When a lift pushes a 3.8 t pallet onto a rail cart, the cart must not roll away. Two tapered pins under the lift drop into the cart as the lift sinks. Design the cart's receiving part, one for each pin.

Measured from the pin's axis, x along the rails toward the cart's middle:
- Pin: 38.1 mm diameter, with its last 32 mm tapering to 14. It comes down vertically.
- Cart frame: a 50.8 mm square cross tube from x = 234.6 to 285.4, and a lengthwise tube of the same size on the pin's line behind it. Their undersides are level. At docking height the pin's full diameter reaches 18.6 mm below them.
- Along x the cart must be held within 1 mm; across the rails, frame and wheels may be several millimetres off.
- Load: about 3 kN along x.
- 60 a year.

The load runs along the part, so a flat bar-like plate is enough. It is cut from 15.9 mm S235 and welded under the cart's tubes. At that thickness its lower face lies 2.7 mm above the end of the pin's full diameter, so the cylinder, not the taper, does the holding.

The eye is a slot: 39.1 mm along the rails, 0.5 mm of play a side, and 47.1 mm across them. The cart is held where the pallet pushes it, while sideways error cannot jam the pin. The 14 mm tip finds the eye even when the cart stops 12 mm off.

The plate is 80 mm wide. Beside the slot 33 × 15.9 mm remains, so 3 kN gives only 6 MPa. It reaches 100 mm in from the cross tube's outer face, under that tube and the lengthwise one. Welds on both keep the long overhang from twisting or drooping.

The model, in CadQuery:

```python
"""Dock eye. Its origin is the eye, which is long across the rails."""

import cadquery as cq

IN = 25.4
HEAVY = 15.88


def row(pitch, count):
    """Evenly spaced places about zero."""
    return [pitch * (k - (count - 1) / 2) for k in range(count)]


LIFT_CROSS_X = (0, 740)
CART_ENDS = (1700, 7960)
AXLE_X = row(1400, 2)
CART_BRACE = 2 * IN
DOCK_PIN = 1.5 * IN
DOCK_EYE, DOCK_LAP, DOCK_X = 80, 100, LIFT_CROSS_X[1] - CART_ENDS[0]

tail = AXLE_X[0] - CART_BRACE / 2 + DOCK_LAP - DOCK_X
eye = cq.Workplane("XY").slot2D(8 + DOCK_PIN + 1, DOCK_PIN + 1, 90).extrude(HEAVY)

result = (
    cq.Workplane("XY", origin=(-DOCK_EYE / 2, 0, 0))
    .box(DOCK_EYE / 2 + tail, DOCK_EYE, HEAVY, centered=(False, True, False))
    .edges("|Z")
    .fillet(15)
    .cut(eye)
)
```
